A drone's radar rides on clamps that sit on top of its two landing skids, and this piece closes each clamp from below so that the radar can't lift or slide, yet comes off with a hand tool. From the skid's axis, the tube is 16 mm across, the clamp's lug has its underside 4 mm above the axis and two M3 screws coming down 12.5 mm either side, and the ground is 12 mm below. Rebound from a hard landing lifts each corner with about 15 N; there are four corners per aircraft, 2,400 a year.

At 15 N, strength hardly matters; height and loose parts do. I cut the strap from 8 mm plate of 6061-T6 by laser, with the outline giving its whole shape, so it needs no tool of its own.

It is a U that cups the tube, 2.5 mm thick underneath. That puts its lowest point 10.5 mm below the axis and 1.5 mm clear of the ground. Two ears reach out to the screws and are tapped M3 through their full 8 mm depth, so there are no nuts to drop in the snow.

The ears end 3 mm above the tube's axis, 1 mm short of the clamp's lug. That gap lets the screws pull the strap tight on the tube before the two pieces touch.

CAD program (FreeCAD, mm):

```python
"""Skid strap."""

import FreeCAD as App
import Part
from FreeCAD import Vector

SKID_D = 16
PLATE_T = 8
MOUNT_FOOT = 4
MOUNT_SCREW_Y = 12.5
STRAP_GAP = 1
STRAP_T = 5


def strap(d, wall, length, screw_x, hole_d, rise=0):
    """Half a ring with two ears, cut from plate; the ears rise so far past the tube's axis."""
    r = d / 2
    z = -PLATE_T / 2
    above = Part.makeBox(length, d, PLATE_T, Vector(-length / 2, rise, z))
    tube = Part.Face(Part.Wire([
        Part.Arc(Vector(-r, 0, z), Vector(0, -r, z), Vector(r, 0, z)).toShape(),
        Part.makeLine(Vector(r, 0, z), Vector(r, d, z)),
        Part.makeLine(Vector(r, d, z), Vector(-r, d, z)),
        Part.makeLine(Vector(-r, d, z), Vector(-r, 0, z)),
    ])).extrude(Vector(0, 0, PLATE_T))
    screws = [
        Part.makeCylinder(hole_d / 2, rise + STRAP_T, Vector(x, rise, 0), Vector(0, -1, 0))
        for x in (-screw_x, screw_x)
    ]
    ring = Part.makeCylinder(r + wall, PLATE_T, Vector(0, 0, z))
    ears = Part.makeBox(length, 2 * STRAP_T, PLATE_T, Vector(-length / 2, -STRAP_T, z))
    body = ring.fuse(ears).cut(above).cut(tube)
    for screw in screws:
        body = body.cut(screw)
    return body.removeSplitter()


result = strap(SKID_D, 2.5, 2 * MOUNT_SCREW_Y + PLATE_T, MOUNT_SCREW_Y, 3, MOUNT_FOOT - STRAP_GAP)
Part.show(result)
```
